A cargo drone of about 56 kg stands on two of these, one along each side. Measure from the middle of the body's side, at beam height. The body offers two vertical sockets at y = ±315 mm, 28.7 mm in bore, running from 45 to 95 mm below that height, each with an M4 cross bolt at 75 mm. The ground lies 480 mm down, and the feet must stand about 50 mm further out than the sockets. A cross-brace clamp needs 54 mm of straight leg, 28.6 mm thick, centred 290 mm down, 25 mm out and at y = ±354. Allow for a 3 g landing on rough, wet ground, with a sideways scrape of half the vertical force.

One bent tube makes both legs and both feet, with no welds to crack. I use 28.575 × 1.5 mm 6061, which slides into the sockets.

A 3 g landing puts 56 × 9.81 × 3 / 4 = 412 N on each leg. At the socket's mouth, the 49 mm outward offset adds 20 N m and a 206 N scrape over 385 mm adds 79 N m. With the foot's 79 mm fore-and-aft offset the total is 105 N m, or 128 MPa over 821 mm³.

The legs splay by 8° to widen the stance. The middle of the hoop rises 98 mm above the feet, so the aircraft stands on four short runs instead of rocking on two long ones.

Every bend has the same 65 mm radius, so one bending die does them all. That is tight for this thin tube, so it is bent in the softer T4 temper over a mandrel and aged to T6 afterwards. The bolt holes are drilled after that, in a jig that holds their spacing.

The part in FreeCAD (millimetres):

```python
"""Landing hoop."""

import math
import FreeCAD as App
import Part
from FreeCAD import Vector

LEG_D = 28.575
LEG_WALL = 1.5
LEG_BEND = 65
LEG_SPLAY = 8
LEG_TOP = -45
LEG_BOLT_Z = -75
HOOP = ((315, LEG_TOP), (315, -115), (372, -368), (322, -466), (210, -466), (110, -368))  # half a hoop: y from its middle, z


def tan(a):
    return math.tan(math.radians(a))


def hoop_points():
    half = [(max(HOOP[1][1] - z, 0) * tan(LEG_SPLAY), y, z) for y, z in HOOP]
    return [Vector(*p) for p in half + [(x, -y, z) for x, y, z in half[::-1]]]


SIDES = (1, -1)


def filleted_path(points, radius):
    """A wire through the points, with an arc at each inner corner."""
    edges = []
    start = points[0]
    for before, corner, after in zip(points, points[1:], points[2:]):
        a = (before - corner).normalize()
        b = (after - corner).normalize()
        half_angle = a.getAngle(b) / 2
        setback = radius / math.tan(half_angle)
        arc_start = corner + a * setback
        arc_end = corner + b * setback
        arc_middle = corner + (a + b).normalize() * (radius / math.sin(half_angle) - radius)
        edges.append(Part.LineSegment(start, arc_start).toShape())
        edges.append(Part.Arc(arc_start, arc_middle, arc_end).toShape())
        start = arc_end
    edges.append(Part.LineSegment(start, points[-1]).toShape())
    return Part.Wire(edges)


def swept(path, at, radius):
    profile = Part.Wire(Part.Circle(at, Vector(0, 0, 1), radius).toShape())
    return path.makePipeShell([profile], True, False)


points = hoop_points()
path = filleted_path(points, LEG_BEND)
tube = swept(path, points[0], LEG_D / 2).cut(swept(path, points[0], LEG_D / 2 - LEG_WALL))

# bolt holes, through both walls of each leg
HOOP_HOLES = [
    Part.makeCylinder(4.2 / 2, LEG_D + 2, Vector(-LEG_D / 2 - 1, s * HOOP[0][0], LEG_BOLT_Z), Vector(1, 0, 0))
    for s in SIDES
]

result = tube.cut(HOOP_HOLES)
Part.show(result)
```
